This arm joins a drive wheel and a caster into one rocker of a floor cart. One design must serve left and right rockers; 120 a year. Datum: the drive axle, x toward the caster, z up.

- Hub carrier at 0: spigot 79.95 mm, its flange against one face, four M10 screws on a 100 mm circle at 45°.
- Pivot tube, 60 mm outside, welded through at x = 140.
- Caster pad, 20 thick and 150 long, centred at x = 450, underside at z = 100, welded to one face.
- The caster's wheel swivels under the arm; its top is at z = 50.
- A fixed stop has a flat underside at z = 60, from x = 100 to 180. The arm must meet it when the axle end has swung up 4°.

The wheel carries up to 6.8 kN and the caster 6.5 kN, both 90 mm beside the arm's middle plane.

The arm is flat, so it can be plasma cut from 20 mm S355 and used on either side. The carrier's 80 mm seat is machined afterwards and chamfered on both faces for the same reason. The pivot hole is bored and the four 11 mm screw holes are drilled in the same setting: in 20 mm plate, plasma neither holds 0.4 mm of play nor cuts a sound hole narrower than the plate is thick.

From the pivot the arm rises to a neck between z = 55 and 135. That clears the caster's wheel by 5 mm and backs the whole thickness of the pad. The tip ends at x = 535, 10 mm past the pad.

Near x = 200 the caster's 6.5 kN gives 1625 Nm. On a section 85 mm deep that is 67 MPa. The 90 mm offset adds 585 Nm of twist, about 65 MPa of shear in a 20 x 80 section. Both suit S355.

The top edge is flat at z = 57 between x = 70 and 120. After 4° it has risen to 60 at the stop's edge. The pivot hole is 60.4, loose enough to slide the tube in for welding.

CAD program (build123d, mm):

```python
"""Swing arm, drawn lying flat: the origin is on the drive axle and x runs toward the caster, but y is the brief's z, and z runs through the thickness."""

import math
from build123d import *

CLEAR = {3: 3.4, 4: 4.5, 5: 5.5, 6: 6.6, 8: 9, 10: 11, 16: 17.5}
LEAD_IN = 0.5  # chamfer on shafts and bores
TAB_PLAY = 0.2
REDUCER_PCD = 100
CARRIER_D = 80
ARM_T = 20
ARM_PIVOT = 140  # from the axle, toward the caster
ARM_HUB_H = 68
ARM_STOP_H = 57
ARM_STOP_X = (70, 120)
ARM_WAIST = (200, 45, 55)  # from the axle; above and below it
ARM_NECK = (375, 135, 55)  # from the axle; top and underside, clear of the swivelling caster
ARM_TIP = 535
BOSS_D = 60
HANGING = (Align.CENTER, Align.CENTER, Align.MAX)
UNDERSIDE = Plane(origin=(0, 0, 0), x_dir=(1, 0, 0), z_dir=(0, 0, -1))


def grid(length, width, x=0, y=0):
    """The four corners of a rectangle about x, y."""
    return [(x + i * length / 2, y + j * width / 2) for j in (-1, 1) for i in (-1, 1)]


def bolt_circle(pcd, x=0, y=0):
    """Four holes on a circle, at 45 degrees to the axes."""
    return grid(pcd / math.sqrt(2), pcd / math.sqrt(2), x, y)


def holes(spots, d, on=Plane.XY, depth=None):
    """Holes square to a plane: through, or so deep."""
    with Locations(on), Locations(*spots):
        Hole(d / 2, depth)


def lead_in(spots, d, on):
    """Chamfers the mouths of bores in a plane."""
    with Locations(on), Locations(*spots):
        Cone(d / 2, d / 2 + LEAD_IN, LEAD_IN, align=HANGING, mode=Mode.SUBTRACT)


hub, (waist, over, under), (neck, top, bottom) = REDUCER_PCD / 2, ARM_WAIST, ARM_NECK
with BuildPart() as arm:
    with BuildSketch() as outline:
        Polygon((-ARM_HUB_H, -hub), (-hub, -ARM_HUB_H), (hub, -ARM_HUB_H), (waist, -under), (neck, bottom), (ARM_TIP, bottom), (ARM_TIP, top), (neck, top),
                (waist, over), *((x, ARM_STOP_H) for x in ARM_STOP_X[::-1]), (hub, ARM_HUB_H), (-hub, ARM_HUB_H), (-ARM_HUB_H, hub), align=None)
        fillet(outline.vertices(), 15)
    extrude(amount=ARM_T)
    holes([(0, 0)], CARRIER_D)
    for face in (UNDERSIDE, Plane.XY.offset(ARM_T)):
        lead_in([(0, 0)], CARRIER_D, face)
    holes([(ARM_PIVOT, 0)], BOSS_D + 2 * TAB_PLAY)
    holes(bolt_circle(REDUCER_PCD), CLEAR[10])

result = arm.part
```
